- Holds one arm servo in a desk robot and takes the arm's side load. One design serves both sides; 60 a year.
- Datum: shoulder axis at the body's middle, x outward, z up.
- Servo, inserted from the inside: case 12.2 wide, z -6.1 to 16.7, outer face at x 24. Ears' outer faces at x 19.7, holes at z -8.6 and 19.2. Collar 11.6 across, x 24 to 28, with a 5.6 round gear cover beside it at z 6.6.
- Arm hub: a turning neck 12.8 across, from x 28.7 outward.
- Base: pocket floor at z -31.5, 16.9 wide, ending at x 37.7; two 2.5 x 12 screws from below at x 34.5, y ±4.5, entering 8.
- Housing wall at x 38.
- Eleven thin wires need tying at z 28.5.
- Load: 30 N inward on the arm, 38.5 below the axis. The servo gets warm.

30 N at 38.5 mm is 1,155 N mm, too much for a small servo shaft, so the carrier is a bearing as well as a bracket. A 13 mm bore, reamed after printing, guides the neck over 8.2 mm at about 8 MPa. The servo's collar sits in an 11.7 seat drilled in line with it. The barrel's 1.75 mm side walls are to be tested.

The leg is 7 x 16.5. Its worst section, under the barrel, lies 27 mm above the load and sees 30 × 27 / 135 = 6 MPa. The part is printed on its outer face: the barrel stands upright and the leg bends along the layers.

PETG stands the servo's warmth better than PLA. Posts reach in to the ears, with pilots for their screws. A 3 mm mast rises above the upper post and has a square eye for a cable tie. The part is symmetrical front to back, so turning it round serves the other side.

CAD program (CadQuery, mm):

```python
"""Servo carrier. The origin lies on the shoulder axis amid the body, x outward; the servo goes in from the inside."""

import cadquery as cq

WIDTH = 80
SEAM = 19
WALL = 2
ROOM_X = WIDTH / 2 - WALL
FRAME_R = 4
CASE_X = 34.5
CASE_SCREW_L = 12
CASE_PILOT = 2
CASE_GRIP = 4
CASE_PILOT_DEEP = CASE_SCREW_L - CASE_GRIP + 1
SMALL_PILOT = 1.6
EAR_SCREW_L = 8
SHOULDER_Z = 48.5
JOURNAL_BORE = 13
JOURNAL_EDGE = 0.3
SERVO_L = 22.8
SERVO_UP = 6.8
SERVO_DOWN = 15.9
SERVO_AXIS = 6.1
EAR_T = 2.5
EAR_PITCH = 27.8
COLLAR_H = 4
GEAR_COVER_D = 5.6
GEAR_COVER_AT = 6.6
SERVO_MID = SERVO_AXIS - SERVO_L / 2
SERVO_GAP = 2.6  # between the two cases, which stand back to back
EAR_X = SERVO_GAP / 2 + SERVO_DOWN
CARRIER_X, CARRIER_W, CARRIER_LEG, CARRIER_SUNK = ROOM_X - 0.5, 16.5, 7, 2  # SUNK: into the base's pocket
BARREL_H, EAR_POST_W, EAR_POST_H, SERVO_PLAY = 23, 7, 5, 0.25
COLLAR_SEAT = 11.7
CARRIER_PITCH = 9
CARRIER_FOOT = SEAM - CARRIER_SUNK
BARREL_X = EAR_X + SERVO_UP + 2 * SERVO_PLAY
JOURNAL_X = EAR_X + SERVO_UP + COLLAR_H + JOURNAL_EDGE
EAR_HOLES = [end * EAR_PITCH / 2 - SERVO_MID for end in (-1, 1)]  # above the axis
TIE_BAR = 4
TIE_EYE = 3.5
MAST_T, TIE_Z = 3, 77


def block(xs, ys, zs):
    """A box between two limits on each axis."""
    middle = tuple(sum(span) / 2 for span in (xs, ys, zs))
    return cq.Workplane("XY", origin=middle).box(*(abs(b - a) for a, b in (xs, ys, zs)))


ear_top = EAR_X + EAR_T
foot, tie, post_top = CARRIER_FOOT - SHOULDER_Z, TIE_Z - SHOULDER_Z, EAR_HOLES[1] + EAR_POST_H / 2

# leg, barrel, posts under the servo's ears, and mast
leg = (
    block((CARRIER_X - CARRIER_LEG, CARRIER_X), (-CARRIER_W / 2, CARRIER_W / 2), (foot, 0))
    .edges("<Z")
    .chamfer(JOURNAL_EDGE)
)
barrel = (
    block((BARREL_X, CARRIER_X), (-CARRIER_W / 2, CARRIER_W / 2), (-BARREL_H / 2, BARREL_H / 2))
    .edges("|X and >Z")
    .fillet(FRAME_R)
)
carrier = (
    leg.union(barrel)
    .union(block((ear_top, CARRIER_X), (-EAR_POST_W / 2, EAR_POST_W / 2), (-BARREL_H / 2, post_top)))
    .cut(block((ear_top, BARREL_X), (-CARRIER_W / 2, CARRIER_W / 2), (-SERVO_AXIS - SERVO_PLAY, SERVO_L - SERVO_AXIS + SERVO_PLAY)))
    .union(block((ear_top, CARRIER_X), (-MAST_T / 2, MAST_T / 2), (post_top, tie + TIE_EYE / 2 + MAST_T)))
    .cut(cq.Workplane("XY", origin=(ear_top + TIE_BAR + TIE_EYE / 2, 0, tie)).box(TIE_EYE, MAST_T, TIE_EYE))
)

# the journal and, in line with it, the seat of the servo's collar, with room for its gear cover
bore, seat, edge = JOURNAL_BORE / 2, COLLAR_SEAT / 2, JOURNAL_EDGE
journal = (
    cq.Workplane("XY")
    .polyline([
        (BARREL_X, 0), (CARRIER_X, 0), (CARRIER_X, bore + edge), (CARRIER_X - edge, bore), (JOURNAL_X, bore),
        (JOURNAL_X - bore + seat, seat), (BARREL_X + edge, seat), (BARREL_X, seat + edge),
    ])
    .close()
    .revolve(360, (0, 0, 0), (1, 0, 0))
)
gear_cover = (
    cq.Workplane("YZ", origin=(BARREL_X, 0, GEAR_COVER_AT))
    .circle(GEAR_COVER_D / 2 + SERVO_PLAY)
    .extrude(JOURNAL_X - BARREL_X)
)
carrier = carrier.cut(journal).cut(gear_cover)

# pilots of the ear screws and of the screws from the base
carrier = (
    carrier.copyWorkplane(cq.Workplane("ZY", origin=(ear_top, 0, 0)))
    .pushPoints([(z, 0) for z in EAR_HOLES])
    .cskHole(SMALL_PILOT, SMALL_PILOT + 0.4, 90, depth=EAR_SCREW_L - EAR_T + 1)
    .copyWorkplane(cq.Workplane("YX", origin=(CASE_X, 0, foot)))
    .pushPoints([(end * CARRIER_PITCH / 2, 0) for end in (1, -1)])
    .cskHole(CASE_PILOT, CASE_PILOT + 0.6, 90, depth=CASE_PILOT_DEEP)
)

result = carrier
```
